Sixty robot turrets a year need a lid over their wiring room, tight against hosed water, that also carries the bracket the arm leans back on. With x forward from the turning axis, the turret's top runs from x = -75 to 88 between two side plates 134 mm apart; the room's opening is 145 × 105 mm, centred at x = 7.5, inside a foam seal and a narrow metal rim, with M3 threads at x = -54, 1.5 and 57, 60 mm to each side. The bracket has two M4 screws at x = -36, 18 mm to each side, and if the arm is driven hard against it, it presses 2.7 kN down at x = -57 and 2.5 kN forward.

The lid is flat, so I laser-cut it from 5052 sheet: no tooling, and it stands the weather. The bracket sets the thickness. Its M4 screws need about one diameter of thread, which is 4 mm.

I check bending as if the lid alone spanned from the rear rim to the front. The 2.7 kN then makes about 40 N m, and over the 126 mm that two screw holes leave of the width that is some 120 MPa, against roughly 190 at yield. The side rims help as well. The forward push comes to about 420 N for each of the six M3 screws.

At 162 × 133.4 mm the lid drops between the side plates with 0.3 mm on each side. Its corners have a 3 mm radius. The two M4 threads are cut in a jig after the laser. They run through into the wiring room, inside the foam seal, so the bracket's screws are set in anaerobic thread sealant to keep the water out.

The part in CadQuery (millimetres):

```python
"""Turret lid."""

import cadquery as cq

CLEARANCE = {3: 3.4}
J2 = dict(plate_z=67)
BLOCK = dict(rear=-75, lid=4, lid_end=87)
LID_SCREWS = [(x, z) for x in (-54, 1.5, 57) for z in (-60, 60)]
BACKSTOP = dict(screws=[(-36, -18), (-36, 18)])

b = BLOCK
lid = (
    cq.Workplane("XY")
    .center((b["rear"] + b["lid_end"]) / 2, 0)
    .rect(b["lid_end"] - b["rear"], 2 * J2["plate_z"] - 0.6)
    .extrude(b["lid"])
    .edges("|Z")
    .fillet(3)
    .faces(">Z")
    .workplane(origin=(0, 0, b["lid"]))
    .pushPoints(LID_SCREWS)
    .hole(CLEARANCE[3])
    .faces(">Z")
    .workplane(origin=(0, 0, b["lid"]))
    .pushPoints(BACKSTOP["screws"])
    .hole(4)
)

result = lid
```
